- Floor of a sensor head on a robot's lifting mast; everything in the head stands on it.
- Datum: the neck's axis; forward is +x, right is +y.
- Neck below, 56 mm across: four M5 screws on a 36 mm circle, at 45°, reaching 7 mm in.
- Cast housing above, on a gasket. Half widths: 44 mm at x = 96, 62 at 41, 62 at −51, 32 at −135. Blind M4 threads at (91, ±30), (33, ±57.5), (−43, ±57.5), (−90, ±43) and (−130, ±22).
- Camera, 270 g: M4 threads at (61, ±18).
- Gas sensor, 260 g: M4 threads at (−59, ±24).
- M16 × 1.5 cable gland at (−103, 0), thread 7 mm; M10 × 1 gas outlet at (−1, 42).
- Spray from all sides; jolts from driving. The screws in this floor are set in sealant.
- 120 a year.

Everything bolts to one flat floor, so a plate is enough. I laser-cut it from 6061-T6 to the housing's outline and 1.5 mm beyond, so that the gasket is backed right to its edge.

Its 8 mm thickness comes from the threads. The neck's M5 screws reach 7 mm in and stop 1 mm short of the inside, and the gland's 7 mm thread is fully held. The same thickness keeps the plate flat between housing screws that stand up to 76 mm apart.

Fourteen M4 screws come up from below: ten for the housing, two for the camera, two for the gas sensor. Their holes are countersunk, so the underside stays smooth and no screw pierces the housing's roof.

The extra 1.5 mm is for the countersinks. They are 8.96 mm wide, and the four at y = ±57.5 are centred 4.5 mm inside the housing's outline. A plate cut flush with the housing keeps 0.02 mm of metal there, and they break out. The larger outline leaves 1.5 mm beside these four and more beside the rest.

After cutting, the plate is drilled, countersunk and tapped, then tumbled to take off its sharp edges before painting.

The part in build123d (millimetres):

```python
"""Head base. The origin lies on the inner face, 69 mm behind the neck's axis; x points backward, y to the right and z up."""

import math
from build123d import *

SIDES = (-1, 1)
CLEAR = {3: 3.4, 4: 4.5, 5: 5.5, 6: 6.6, 8: 9, 10: 11, 12: 13.5, 16: 17.5}
NECK_X = -69
NECK_PCD = 36
HEAD_BASE_T = 8
HEAD_HALF = [(-165, 44), (-110, 62), (-18, 62), (66, 32)]  # the housing's outline
HEAD_BASE_RIM = 1.5  # the plate reaches this far beyond the housing, and keeps metal beside the countersinks
HEAD_SCREWS = [(x, side * y) for x, y in ((-160, 30), (-102, 57.5), (-26, 57.5), (21, 43), (61, 22)) for side in SIDES]
HEAD_GLAND_X = 34
GAS_OUTLET = (-68, 42)  # in the head's floor
HEAD_CAMERA_SCREWS, GAS_SCREWS = [(-130, -18), (-130, 18)], [(-10, -24), (-10, 24)]


def polar(radius, degrees, centre=(0, 0)):
    return centre[0] + radius * math.cos(math.radians(degrees)), centre[1] + radius * math.sin(math.radians(degrees))


def circle_of(pcd, count, start=0):
    return [polar(pcd / 2, start + 360 * k / count) for k in range(count)]


def moved(points, by):
    return [(x + by[0], y + by[1]) for x, y in points]


def half_section(*corners):
    """The sketch of a turned shape. A corner is (radius, z), or (radius, z, chamfer)."""
    points = []
    for k, corner in enumerate(corners):
        here, neighbours = Vector(corner[:2]), (corners[k - 1], corners[(k + 1) % len(corners)])
        points += [here + (Vector(other[:2]) - here).normalized() * corner[2] for other in neighbours] if corner[2:] else [here]
    with BuildSketch(Plane.XZ) as section:
        Polygon(*points, align=None)
    return section.sketch


def outline(*corners, plane=Plane.XY):
    """A sketch with straight sides. A corner is (x, y), or (x, y, radius)."""
    with BuildSketch(plane) as shape:
        Polygon(*[corner[:2] for corner in corners], align=None)
        for corner in corners:
            if corner[2:]:
                fillet(shape.vertices().sort_by_distance(corner[:2])[0], corner[2])
    return shape.sketch


def top(z):
    return Plane.XY.offset(z)


def underside(z):
    """A face that looks down; its y is the piece's -y."""
    return Plane((0, 0, z), x_dir=(1, 0, 0), z_dir=(0, 0, -1))


def holes(face, places, d, depth, sink=0, counter=None):
    """Holes into a face of the piece being built, with a 90 degree sink of that diameter or a counterbore (diameter, depth)."""
    mouth = [(counter[0] / 2, 0), (counter[0] / 2, -counter[1]), (d / 2, -counter[1])] if counter else [(sink / 2, 0), (d / 2, (d - sink) / 2)] if sink else [(d / 2, 0)]
    with BuildPart(mode=Mode.PRIVATE) as drill:
        revolve(half_section((0, 0), *mouth, (d / 2, -depth), (0, -depth)), Axis.Z)
    with Locations(*[face.location * Pos(*place) for place in places]):
        add(drill.part, mode=Mode.SUBTRACT)


def screw_holes(face, places, size, depth):
    """Holes for ISO 10642 countersunk screws."""
    holes(face, places, CLEAR[size], depth, sink=2.24 * size)


def mirrored_outline(half, radius, z=0):
    return outline(*[(x, -y, radius) for x, y in half], *[(x, y, radius) for x, y in half[::-1]], plane=top(z))


outside = offset(mirrored_outline(HEAD_HALF, 2), HEAD_BASE_RIM, mode=Mode.PRIVATE)

with BuildPart() as base:
    extrude(outside, -HEAD_BASE_T)
    holes(top(0), moved(circle_of(NECK_PCD, 4, 45), (NECK_X, 0)), 5, HEAD_BASE_T)
    holes(top(0), [GAS_OUTLET], 10, HEAD_BASE_T)
    screw_holes(underside(-HEAD_BASE_T), HEAD_SCREWS + HEAD_CAMERA_SCREWS + GAS_SCREWS, 4, HEAD_BASE_T)
    holes(top(0), [(HEAD_GLAND_X, 0)], 16, HEAD_BASE_T)

result = base.part
```
